- Raises and lowers a cradle with two pipe rollers on a trolley. It rises without turning; a nut turned by hand drives it.
- Datum: top of the trolley's deck.
- Nut: M48 x 5, from 136 to 222 mm up. Guide sleeve: bore 48.1 mm, from 18 mm below to 122 mm above. An M10 set screw in the sleeve's wall, 70 mm up, can hold the screw from turning.
- Cradle: boss 45 mm high with a 36 mm bore, closed above by the cradle's floor, 15 mm thick with a 17.5 mm hole in the middle. The boss's underside travels from 227 to 507 mm up. It must not lift off the screw.
- Track parts pass 240 mm below the datum.
- Load: 20.5 kN down, and up to 2 kN sideways where the pipe lies, some 520 mm above the nut at full height.
- Outdoors, greased. 30 a year.

Length comes first. At the lowest setting the boss stands at 227 mm and the track passes at -240, so 457 mm of thread ends 10 mm above the track. Raised by 280, the screw still keeps 72 mm in the sleeve.

The weight alone is only 15 MPa in the core. The sideways pull counts for more: 2 kN x 520 mm is about 1 kN m, some 155 MPa in the core where it is slotted. That is comfortable for C45 and tight for mild steel.

A slot 10.2 mm wide and 6 deep runs along one side for the set screw's tip. It stops the screw from turning, and its two ends limit the stroke to 280 mm. At the top, a spigot of 35.95 mm enters the boss, 1 mm short of its height, and the shoulder carries the load. An M16 thread in the spigot's end holds the cradle down. It is turned and threaded between chuck and tailstock, and the slot is milled.

The model, in FreeCAD:

```python
"""Jack screw, upright, with z = 0 at its lower end: 230 below the top of the trolley's deck at the lowest setting.

CHUCK_Z, JACK_KEY_Z, JACK_Z, SUPPORT_Z and CRADLE_Z count from the ground, 440 below the top of the deck, with the screw 5 above its lowest setting.
"""

import FreeCAD as App
import Part
from FreeCAD import Vector
from math import sqrt

X, UP, DOWN = Vector(1, 0, 0), Vector(0, 0, 1), Vector(0, 0, -1)

CHUCK_Z = 970
PIPE_D = 159
JACK_KEY_Z = 510
JACK_D = 48
JACK_Z = 215
JACK_SPIGOT = 36
JACK = (-5, 275)
CRADLE_BOSS_H = 45
NOTCH_Z = 124
NOTCHES = (85, 160)
SUPPORT_D = 150
SUPPORT_Z = CHUCK_Z - sqrt(((SUPPORT_D + PIPE_D) / 2) ** 2 - NOTCHES[0] ** 2)
CRADLE_Z = SUPPORT_Z - NOTCH_Z
JACK_L = CRADLE_Z - CRADLE_BOSS_H - JACK_Z


def profile(points):
    """Half a section as (radius, z), to be revolved about z."""
    corners = [Vector(r, 0, z) for r, z in points]
    return Part.Face(Part.makePolygon(corners + corners[:1]))


def stepped(steps, lead=0.5):
    """Half a shaft's section from (diameter, from, to), with a lead-in at each outer corner."""
    points = [(0, steps[0][1])]
    for k, (d, z0, z1) in enumerate(steps):
        before, after = (steps[j][0] if 0 <= j < len(steps) else 0 for j in (k - 1, k + 1))
        points += [(d / 2 - lead, z0), (d / 2, z0 + lead)] if d - before > 2.5 * lead else [(d / 2, z0)]
        points += [(d / 2, z1 - lead), (d / 2 - lead, z1)] if d - after > 2.5 * lead else [(d / 2, z1)]
    return profile(points + [(0, steps[-1][2])])


def key_outline(width, x, low, high):
    """A round-ended slot across x, with the centres of its ends at z = low and z = high."""
    r = width / 2
    a, b = Vector(x, -r, low), Vector(x, -r, high)
    c, d = Vector(x, r, high), Vector(x, r, low)
    edges = [
        Part.LineSegment(a, b).toShape(),
        Part.Arc(b, Vector(x, 0, high + r), c).toShape(),
        Part.LineSegment(c, d).toShape(),
        Part.Arc(d, Vector(x, 0, low - r), a).toShape(),
    ]
    return Part.Face(Part.Wire(edges))


low, high = (JACK_KEY_Z - JACK_Z - k for k in JACK[::-1])
screw = stepped([(JACK_D, 0, JACK_L), (JACK_SPIGOT - 0.05, JACK_L, JACK_L + CRADLE_BOSS_H - 1)], 1).revolve(Vector(0, 0, 0), UP, 360)
screw = screw.cut(key_outline(10.2, JACK_D / 2 - 6, low, high).extrude(X * 8))
screw = screw.cut(Part.makeCylinder(16 / 2, 36, Vector(0, 0, JACK_L + CRADLE_BOSS_H - 1), DOWN))

result = screw
Part.show(result)
```
